Please design the landing leg for a toy quadcopter that beginners will drop onto floors and lawns. There are four on each aircraft, 400,000 a year.

Measure x outward from the aircraft's centre and z up from the floor. The leg hangs from a flat pad on the belly at z 57.5, which runs from x 17 to 45 and is 8 mm wide. A peg of 4 mm diameter stands 4 mm down from the pad at x 40. A 1.7 x 5 thread-forming screw goes up into the pad at x 32 and should have at least 3 mm of thread in it.

The foot meets the floor at x 63.4. The worst landing puts 5 N straight up on it. Owners replace a broken leg themselves with a small screwdriver, reaching the screw from below.

The foot stands 18.9 mm outside the leg's top face, so a landing tries to lever the leg off the pad. About the outer edge at x 44.5, the screw sees 5 x 18.9 / 12.5 = 7.6 N. The peg takes the side load in a 4.2 mm socket.

I mould it in polypropylene, which bends under a hard landing where a stiffer plastic would crack. The leg is 18.5 mm long at the pad and narrows to about 5 mm above the foot, following the bending moment. Both flanks are sunk to leave a 3 mm web inside a rim, and a groove from below cores out the thick knee. The walls then cool more evenly.

The mould parts in the leg's middle plane, with slides for the socket, well and groove. The screw's head bears on 1.4 mm of plastic, which leaves 3.6 mm of thread in the pad. A round foot, 10.6 mm across, spreads the load on soft ground.

The part in CadQuery (millimetres):

```python
"""Leg. Drawn with z = 0 on the floor."""

import math
import cadquery as cq

DRAFT = 1
FIT = 0.1  # play of a located moulding, a side
LEG_SCREW = (1.7, 5)
CLEAR = 0.2
WELL_D = 3.6
LEG = [(57.5, 26, 44.5, 7.6), (51, 32, 47.5, 7.4), (44, 39.5, 51, 7), (34, 48.3, 56, 6.6), (22, 54.6, 60.6, 6.2), (11, 58.4, 63.8, 5.8), (2, 60.4, 65.6, 5.6)]
FOOT_X, FOOT_D, FOOT_H, LEG_WEB, LEG_RIM = 63.4, 10.6, 4.4, 3, 1.4
LEG_SCREW_X = 32
LEG_TOE = 1.4
PEG_X = 40
PEG_D = 4
PEG_L = 4


def polar(r, angle):
    return r * math.cos(math.radians(angle)), r * math.sin(math.radians(angle))


def pin(d, root, tip, draft=DRAFT):
    """A boss or core pin on z, d across at its root and narrowing toward its tip."""
    way, length = math.copysign(1, tip - root), abs(tip - root)
    cone = cq.Solid.makeCone(d / 2, d / 2 - length * math.tan(math.radians(draft)), length, cq.Vector(0, 0, root), cq.Vector(0, 0, way))
    return cq.Workplane(obj=cone)


def rib(length, width, root, tip, draft=0.5):
    """A drafted block on z, length along x at its root."""
    lean = 2 * abs(tip - root) * math.tan(math.radians(draft))
    return (
        cq.Workplane("XY", origin=(0, 0, root))
        .rect(length, width)
        .workplane(offset=tip - root)
        .rect(length - lean, width - lean)
        .loft(ruled=True)
    )


def turned(points):
    """The outline (radius, z) revolved about z."""
    return cq.Workplane("XZ").polyline(points).close().revolve(360, (0, 0), (0, 1))


def oval(centre, across, up, fullness):
    """A closed section between an ellipse (2) and a rectangle, on two half axes."""
    full = lambda v: math.copysign(abs(v) ** (2 / fullness), round(v, 9)) * (abs(v) > 1e-9)
    points = [centre + up * full(c) + across * full(s) for c, s in (polar(1, a) for a in (0, 25, 65, 90, 115, 155, 180, 205, 245, 270, 295, 335))]
    return cq.Wire.assembleEdges([cq.Edge.makeSpline(points, periodic=True, parameters=list(range(13)))])


def leg_socket():
    """Takes the shell's peg."""
    return pin(PEG_D + 2 * FIT, LEG[0][0], LEG[0][0] - PEG_L - 2).translate((PEG_X, 0, 0))


def leg_screw_hole():
    seat = LEG[0][0] - LEG_TOE
    clear = (LEG_SCREW[0] + CLEAR) / 2
    return turned([(0, LEG[0][0]), (clear, LEG[0][0]), (clear, seat), (WELL_D / 2, seat), (WELL_D / 2 + 0.2, seat - 10), (0, seat - 10)]).translate((LEG_SCREW_X, 0, 0))


def leg_groove():
    """Cores out the knee from below."""
    return rib(7.6, 3.2, LEG[0][0] - PEG_L - 3.5, 30, -DRAFT).translate((PEG_X + 0.4, 0, 0))


def panel(y, margin):
    rows = [(47, 44, 49.2, 0), (41, 45.5, 52.6, 0), *LEG[3:6], (5, 59.8, 65, 0)]
    inner, outer = ([(row[i] + way * margin, row[0]) for row in rows] for i, way in ((1, 1), (2, -1)))
    for line in (inner, outer):
        line[0] = (line[0][0], line[0][1] - (margin - LEG_RIM))
        line[-1] = (line[-1][0], line[-1][1] + (margin - LEG_RIM))
    return (
        cq.Workplane("XZ", origin=(0, y, 0))
        .spline(inner)
        .lineTo(*outer[-1])
        .spline(outer[-2::-1], includeCurrent=True)
        .close()
        .val()
    )


leg = cq.Workplane(obj=cq.Solid.makeLoft([
    oval(cq.Vector((x0 + x1) / 2, 0, z), cq.Vector((x1 - x0) / 2, 0, 0), cq.Vector(0, t / 2, 0), 3)
    for z, x0, x1, t in LEG
]))
for side in (1, -1):
    leg = leg.cut(cq.Workplane(obj=cq.Solid.makeLoft([panel(side * LEG_WEB / 2, LEG_RIM + 0.2), panel(side * 4.5, LEG_RIM - 0.2)], True)))

foot = (
    cq.Workplane("XZ", origin=(FOOT_X, 0, 0))
    .spline(
        [(1.2, 0), (FOOT_D / 2 - 1.4, 0.5), (FOOT_D / 2, FOOT_H / 2), (FOOT_D / 2 - 1.4, FOOT_H - 0.6), (1.2, FOOT_H)],
        tangents=[(1, 0.06), (-1, 0.06)],
    )
    .lineTo(0, FOOT_H)
    .lineTo(0, 0)
    .close()
    .revolve(360, (0, 0), (0, 1))
)

result = leg.union(foot).cut(leg_socket()).cut(leg_screw_hole()).cut(leg_groove())
```
